Design the outer cover of a mower's drive wheel. It hides the axle nut and keeps grass out of the hollow wheel. It turns with the wheel at 33 rpm, in sun, mud and water, and takes knocks from edging stones. Service staff must be able to lever it off and refit it without damage.

From the wheel's axis, with z = 0 at the inner face and the rim's outer face at z = 56:
- the rim's bore is 82.5 mm in radius at the mouth;
- a lip of 81.7 radius stands in it from z = 50.5 to 51.6, with 82.4 behind;
- ten ribs of the wheel end at z = 44 from radius 72 outward;
- the axle's end reaches z = 42.2.

Nothing may stand beyond z = 59, where the body's side ends. We need 80,000 a year.

ASA keeps its surface in sunlight, and moulding gives the spoked face and the snaps in one piece.

The cap is 163 mm across and rests on the wheel's ribs at z = 44. Its crown ends at 58.4, inside the limit, and its hollow back clears the axle.

Five nibs, each 10 mm wide, reach 82.15 mm in radius and so catch 0.45 mm behind the lip. A bead all round would have to shrink the whole ring at once. Short nibs only bend it locally. Both flanks of each nib slope, at about 35°, so the cap snaps in and lets go again when it is lifted. The forces need a trial.

On a smooth edge a lever would find no hold, for the gap round the cap closes to 0.3 mm at the wheel's lip. So the cap has a notch 10 mm wide, midway between two nibs, cut from the front through the outer wall from radius 78 outward and down to z = 51. This also takes the rounded corner of the channel behind that wall, and leaves an opening 2 mm high under the channel's roof, whose edge is 2.5 mm thick. A screwdriver with a 1 mm blade can then turn on the wheel's rim and lift the cap by that roof. Grass could get into the wheel by the same opening, so a soft rubber plug must fill the notch in use, held by a foot under the roof and pulled out before the cap is levered off. The plug is a piece of its own, which its designer still has to draw: 10 mm wide, 3.3 mm deep and 4.5 mm tall, with a foot 2 mm high that reaches 1.5 mm in under the roof. The wheel's rim stands only 1.1 mm outside the plug, so the foot can't slip out by itself.

The walls are about 2.4 mm, and the back follows the five sunk fields of the face, which keeps most of the cap even. At the tip of each spoke 4.7 mm would stay solid between the star's hollow and the channel inside the rim, and would sink on the face. A slot 2 mm wide joins the two there, and leaves about 3 mm round it. The mould parts at the crest of the nibs, which then need no slides. Nor does the notch: the mould's halves shut on each other there, on walls that lean 4°.

CAD program (CadQuery, mm):

```python
"""Wheel cap."""

import math
import cadquery as cq

DRAFT = 1.0  # degrees
SHUT_OFF = 4  # degrees of lean where the mould's halves shut on each other
WHEEL_W = 56
RIM_R = 85
CAP_R = 81.5
SPOKES = 5
RIB_TOP = 44
NIB_W, NIB_Z = 10, 49.8  # width of the snap nibs; top of their crest
SPOKE_EDGE = [(26.5, 11, 2), (95, 0.3, 0)]  # one side of the field between two spokes
SPOKE_DIMPLE = [(61, -9.5, 1.5), (61, -17, 1.5), (34, -28, 1.5), (27, -19.5, 2), (33, -13.5, 1.5)]


def polar(radius, angle):
    return radius * math.cos(math.radians(angle)), radius * math.sin(math.radians(angle))


def lean(height, draft=DRAFT):
    return abs(height) * math.tan(math.radians(draft))


def outline(corners, z=0.0, inset=0.0, least=0.3):
    """A wire at height z through corners (x, y, radius), set in by inset; no radius falls under least."""
    spots = [cq.Vector(c[0], c[1], z) for c in corners]
    hand = math.copysign(1, sum(a.cross(b).z for a, b in zip(spots, spots[1:] + spots[:1])))
    arcs = []
    for k, corner in enumerate(corners):
        come = (spots[k] - spots[k - 1]).normalized()
        go = (spots[(k + 1) % len(spots)] - spots[k]).normalized()
        turn = math.atan2(come.cross(go).z, come.dot(go))
        inward = cq.Vector(-come.y - go.y, come.x + go.x, 0) * (hand / (1 + come.dot(go)))
        tip = spots[k] + inward * inset
        reach = max(corner[2] - inset * hand * math.copysign(1, turn), least) * abs(math.tan(turn / 2))
        arcs.append((tip - come * reach, come, tip + go * reach) if corner[2] else (tip, None, tip))
    edges = []
    for (start, way, end), following in zip(arcs, arcs[1:] + arcs[:1]):
        if way is not None:
            edges.append(cq.Edge.makeTangentArc(start, way, end))
        edges.append(cq.Edge.makeLine(end, following[0]))
    return cq.Wire.assembleEdges(edges)


def pad(corners, z0, z1, inset=0.0, draft=DRAFT):
    """An outline drawn from z0 to z1, narrowing by the draft."""
    return cq.Solid.makeLoft([outline(corners, z0, inset), outline(corners, z1, inset + lean(z1 - z0, draft))], True)


def lying(edge, z):
    """Whether the edge lies level at this height."""
    return all(abs(edge.positionAt(t).z - z) < 0.01 for t in (0, 0.5, 1))


def eased(solid, z, radius):
    """A solid with its edges at height z rounded."""
    return cq.Workplane(obj=solid).edges().filter(lambda e: lying(e, z)).fillet(radius).val()


def turned(profile):
    """A profile (radius, z) or (radius, z, corner radius) revolved about z."""
    wire = outline([(*p, 0)[:3] for p in profile]).moved(cq.Location(cq.Plane.named("XZ")))
    return cq.Solid.revolve(cq.Face.makeFromWires(wire), 360, cq.Vector(0, 0, 0), cq.Vector(0, 0, 1))


def rib(x0, x1, z0, z1, thick=2.0, draft=0.6):
    """A rib along x from x0 to x1, with its root at z0."""
    y = thick / 2
    return pad([(x0, y, 0), (x1, y, 0), (x1, -y, 0), (x0, -y, 0)], z0, z1, 0, draft)


def ring_of(count, shape, start=0):
    turns = [
        shape.moved(cq.Location(cq.Vector(0, 0, 0), cq.Vector(0, 0, 1), start + 360 * k / count))
        for k in range(count)
    ]
    return turns[0].fuse(*turns[1:])


def spoke_pocket(z, inset):
    sector = 360 / SPOKES
    turn = lambda p: (*polar(math.hypot(*p[:2]), sector - math.degrees(math.atan2(p[1], p[0]))), p[2])
    corners = [*SPOKE_EDGE, (*polar(125, sector / 2), 0), *map(turn, SPOKE_EDGE[::-1])]
    radius, height = 73.5 - inset, 64 - z
    cone = cq.Solid.makeCone(radius, radius + lean(height, 14), height, cq.Vector(0, 0, z - 1))
    return pad(corners, z, 62, inset, -14).intersect(cone)


face, floor, deep, wall = WHEEL_W, WHEEL_W - 5, WHEEL_W - 9, 2.4

cap = cq.Workplane(obj=turned([
    (0, RIB_TOP), (CAP_R - 0.7, RIB_TOP), (CAP_R - 0.1, NIB_Z), (CAP_R - 0.2, face - 1),
    (CAP_R - 0.7, face - 0.5), (74, face - 0.5), (30, face + 2), (0, face + 2.4),
]))

# from behind: the room under the fields with a channel inside the rim, and the hollow of the star
cap = cap.cut(turned([
    (0, RIB_TOP - 1), (CAP_R - 2.5, RIB_TOP - 1), (CAP_R - 2.7, face - 0.5 - wall, wall / 2),
    (76.2, face - 0.5 - wall, wall / 2), (75.1, floor - wall), (0, floor - wall),
]))
cap = cap.union(ring_of(SPOKES, pad(SPOKE_DIMPLE, deep - wall, floor - 1, -1.2, -25)))
# the roots of the dimples, without the long circle along the channel
cap = cap.edges().filter(lambda e: lying(e, floor - wall) and e.Length() < 100).fillet(wall / 2)

dome = turned([
    (0, floor - wall - 0.3), (72.5, floor - wall - 0.3), (71.5, face - 0.4 - wall),
    (30, face + 2 - wall, 60), (0, face + 2.4 - wall),
])
cap = cap.cut(dome.cut(ring_of(SPOKES, spoke_pocket(floor - wall - 1, -1.35))))
# where the star's sides meet its ceiling
cap = (
    cap.edges()
    .filter(lambda e: e.geomType() not in ("LINE", "CIRCLE") and all(e.positionAt(t).z > floor + 1 for t in (0, 0.5, 1)))
    .fillet(wall / 2)
)

field = eased(spoke_pocket(floor, 0.4), floor, wall / 2)
dimple = eased(pad(SPOKE_DIMPLE, deep, floor + 0.3, 0.2, -25), deep, wall / 2)
cap = cap.cut(ring_of(SPOKES, field.fuse(dimple)))

# a nib between each two spokes, ramped both ways, over which the wheel's rim springs
bead = turned([
    (CAP_R - 0.85, NIB_Z - 2.6), (CAP_R + 0.65, NIB_Z - 0.4), (CAP_R + 0.65, NIB_Z), (CAP_R - 0.85, NIB_Z + 2),
])
nib = bead.intersect(
    cq.Workplane("XY", origin=(0, 0, RIB_TOP)).box(RIM_R, NIB_W, face - RIB_TOP, centered=(False, True, False)).val()
)
cap = cap.union(ring_of(SPOKES, nib, start=180 / SPOKES))

# a slot at the tip of each spoke joins the star's hollow to the channel, so that the face doesn't sink there
cap = cap.cut(ring_of(SPOKES, rib(70, 77, floor - wall - 1, face - 3.2)))

# a notch midway between two nibs opens into the channel, to lever the cap off by the channel's roof; a rubber plug fills it in use
cap = cap.cut(rib(77.8, RIM_R, face, floor, NIB_W, SHUT_OFF))

result = cap
```
